Four isolators per servo, 20,000 a year, keep engine vibration out of a model's servo where it is screwed to its tray. Each sits in a 2.5 mm thick lug, in a 4.8 mm hole that opens through a 4.1 mm wide mouth to the lug's end, 2 mm from the hole's centre; measured from that centre, the servo's wall is 5 mm away on the other side and the next isolator's centre 10.2 mm across. A metal sleeve of 3 mm outside diameter passes through it for the screw, the peak side load is about 100 N for a moment, and oil and fuel mist reach it.

Oil and fuel mist point to NBR, moulded in a tool that parts along the length, with a loose pin for the hole.

- The neck copies the lug's keyhole and is 0.1 mm larger: 4.9 mm round with a 4.2 mm tail. It goes in from the end, and the narrower mouth keeps it there.
- Flanges 1.5 mm thick lie above and below the lug, so neither the tray nor the screw's head touches the plastic.
- They measure 8 x 8.4 mm. Towards the servo they reach 3.55 mm, which leaves about 1.4 mm to the wall. Neighbours stand 1.8 mm apart.
- The 2.9 mm hole grips the sleeve by 0.1 mm, so the two stay together when the servo is taken out.

100 N on the sleeve's 3 x 2.5 mm within the lug is 13 MPa, which squeezes this rubber hard. How far the servo shifts at that peak is to be tested.

The model, in build123d:

```python
"""Grommet. About its hole; +x is the end away from the case."""

from build123d import *

LEAD_IN = 0.3
LUG_T = 2.5
LUG_HOLE = 4.8
LUG_MOUTH = 4.1
GROMMET_L, GROMMET_W, GROMMET_IN, GROMMET_FLANGE, GROMMET_R, GROMMET_HOLE = 8, 8.4, 3.55, 1.5, 0.8, 2.9
GROMMET_SQUEEZE = 0.1


def level(z):
    return Plane.XY.offset(z)


out = GROMMET_L - GROMMET_IN
with BuildPart() as grommet:
    with BuildSketch(level(-GROMMET_FLANGE), level(LUG_T)):
        with Locations((out - GROMMET_L / 2, 0)):
            RectangleRounded(GROMMET_L, GROMMET_W, GROMMET_R)
    extrude(amount=GROMMET_FLANGE)
    with BuildSketch():
        Circle((LUG_HOLE + GROMMET_SQUEEZE) / 2)
        Rectangle(out, LUG_MOUTH + GROMMET_SQUEEZE, align=(Align.MIN, Align.CENTER))
    extrude(amount=LUG_T)
    fillet(grommet.edges().group_by(Axis.Z)[0] + grommet.edges().group_by(Axis.Z)[-1], LEAD_IN)
    Hole(GROMMET_HOLE / 2)

result = grommet.part
```
